A mower's deck is a folded 3 mm S235 channel, open below, with two wheels hung outside each skirt. Design the stiffener that spans it. Three go into each deck, 1,200 a year, and one design should serve all three places.

Take the deck's underside and centreline as datum. The skirts' inner faces are 527.9 mm apart, and the inside bends have a 4 mm radius. The spinning blade's carrier passes 74.6 mm below the deck's underside, and nothing may hang that low. The knives' bolts stand up from it to 52.9 mm below the underside, and their nuts sweep a circle of 129 mm radius about the crankshaft. The nearest stiffener, the middle one, stands 136 mm in front of the crankshaft.

At the rearmost place an M10 bolt runs fore and aft through the stiffener, 21 mm down and 82 mm to the right. It tensions a belt, and its eye, on which it can swing, moves up to 18 mm toward the middle and 13 mm outward as it does so.

A wheel hitting a kerb puts up to 140 N m of bending into the stiffener. Grass and water reach every face.

A flat web standing on edge is stiff in bending for its weight, and needs only a laser cut. A flange along its lower edge would add more stiffness than weight, but also a fold. I use 3 mm S235, like the deck, so it welds on and is coated with it.

It is 526.9 mm long, which leaves 0.5 mm at each skirt for folding error. The upper corners are cut off by 8 mm to pass the deck's bends. At 65 mm deep it stays 9.6 mm above the blade's carrier. The knives' bolts reach higher than its lower edge, but their nuts pass 6.8 mm behind the middle rib, which must not move any nearer to the crankshaft.

The tension bolt gets a slot of 42 × 11 mm, centred 21 mm down and 82 mm from the middle. The shank can move 16 mm each way in it; for the last 2 mm toward the middle the bolt leans on its eye, by less than 2°. All three ribs have it, so one drawing serves all three places.

With the slot taken out, 140 N m gives about 76 MPa at the upper edge. At the ends, where the cut corners leave 57 mm of depth, it gives 85 MPa, just over a third of yield, without counting the deck plate's help.

CAD program (CadQuery, mm):

```python
"""Cross rib."""

import cadquery as cq

DECK_T = 3.04
DECK_R = 4
CLEAR = {3: 3.4, 4: 4.5, 6: 6.6, 8: 9, 10: 11}
SHEET_PLAY = 0.5
DECK_W = 534
DECK_Z = 175
UNDER_Z = DECK_Z - DECK_T
RIB_H = 65
GENERATOR_X = 155
GENERATOR_LUG = (-45, -82)
DRAW_SLOT = 42
DRAW_SPACER = 15
DRAW_EYE = (20, 12)

GENERATOR_BOLTS = [(GENERATOR_X + k * GENERATOR_LUG[0], k * GENERATOR_LUG[1]) for k in (1, -1)]
DRAW_Z = UNDER_Z - DRAW_SPACER - DRAW_EYE[1] / 2
at = (GENERATOR_BOLTS[1][1], DRAW_Z - UNDER_Z)
length = DRAW_SLOT
height = CLEAR[10]

half, relief = DECK_W / 2 - DECK_T - SHEET_PLAY, 2 * DECK_R
rib = (
    cq.Workplane("XY")
    .polyline([(-half, -RIB_H), (half, -RIB_H), (half, -relief), (half - relief, 0), (relief - half, 0), (-half, -relief)])
    .close()
    .pushPoints([at])
    .slot2D(length, height)
    .extrude(DECK_T)
)

result = rib
```
